On a hanging welding robot, three lines swing with the turret and must be gripped beside it. Datum: the first of two M8 threads in the turret's flat side cheek; x forward, y along the robot's axis.

- Second M8 thread at (28, 12).
- A split clamp for the welding cable and gas hose stands centred at (−50, −30), on two M6 screws 60 mm apart in y.
- A strain-relief gland M32 × 1.5 for the control conduit sits at (−152, −2). Its thread is 16 mm long and its nut 5 mm high.
- The cheek's edge lies at x = −20. Screws with 16 mm heads at (2, −35) and (2, −69) must stay accessible.
- Each line may pull with 200 N square to the cheek.
- Spatter falls here, and hoses rub on edges.
- 40 a year.

Clamp and gland can share one plane with the cheek, so a flat plate is enough and nothing needs bending. I laser-cut it from 9.5 mm S235, tumble the edges for the hoses' sake and powder coat it.

The thickness follows from the pull. With 200 N on each line, the moment at the first screw is 200 × 152 + 400 × 50 = 50 N m. The plate is 40 mm high there, less a 9 mm hole, which gives about 107 MPa. The gland's 16 mm thread still has room for its 5 mm nut.

Over the cheek the plate is only this 40 mm strip, and its edge stays 13 mm from the nearest screw head. Beyond the cheek's edge it widens toward −y to take the clamp, whose M6 threads are cut straight into the plate. It then tapers toward the gland, which sits in a 32.5 mm hole.

The part in CadQuery (millimetres):

```python
"""Hose bracket. Its back lies on the cheek at z = 0; the datum, the first M8 thread, is at (-40, 242) here."""

import cadquery as cq

CLEAR = {3: 3.4, 4: 4.5, 5: 5.5, 6: 6.6, 8: 9, 10: 11, 12: 13.5, 16: 18}
TURRET_CLEAT_SPAN = 60
HOSE_GLAND_M = 32
HOSE_BRACKET = [(-220, 212), (-70, 160), (-66, 228), (4, 228), (4, 268), (-220, 268)]  # on the cheek
HOSE_BRACKET_SCREWS, TURRET_CLAMP_AT, CONTROL_GLAND_AT = [(-40, 242), (-12, 254)], (-90, 212), (-192, 240)
BRACKET_T = 9.53


def cleat_threads(span, at):
    """The screws of a clamp that stands at this point with its lines along x."""
    return [(at[0], at[1] + across) for across in (-span / 2, span / 2)]


TURRET_CLAMP_HOLES = cleat_threads(TURRET_CLEAT_SPAN, TURRET_CLAMP_AT)

bracket = (
    cq.Workplane("XY")
    .polyline(HOSE_BRACKET)
    .close()
    .extrude(BRACKET_T)
    .edges("|Z")
    .fillet(8)
    .faces(">Z")
    .workplane(origin=(0, 0, 0))
    .pushPoints(HOSE_BRACKET_SCREWS)
    .hole(CLEAR[8])
    .pushPoints(TURRET_CLAMP_HOLES)
    .hole(6)
    .pushPoints([CONTROL_GLAND_AT])
    .hole(HOSE_GLAND_M + 0.5)
)

result = bracket
```
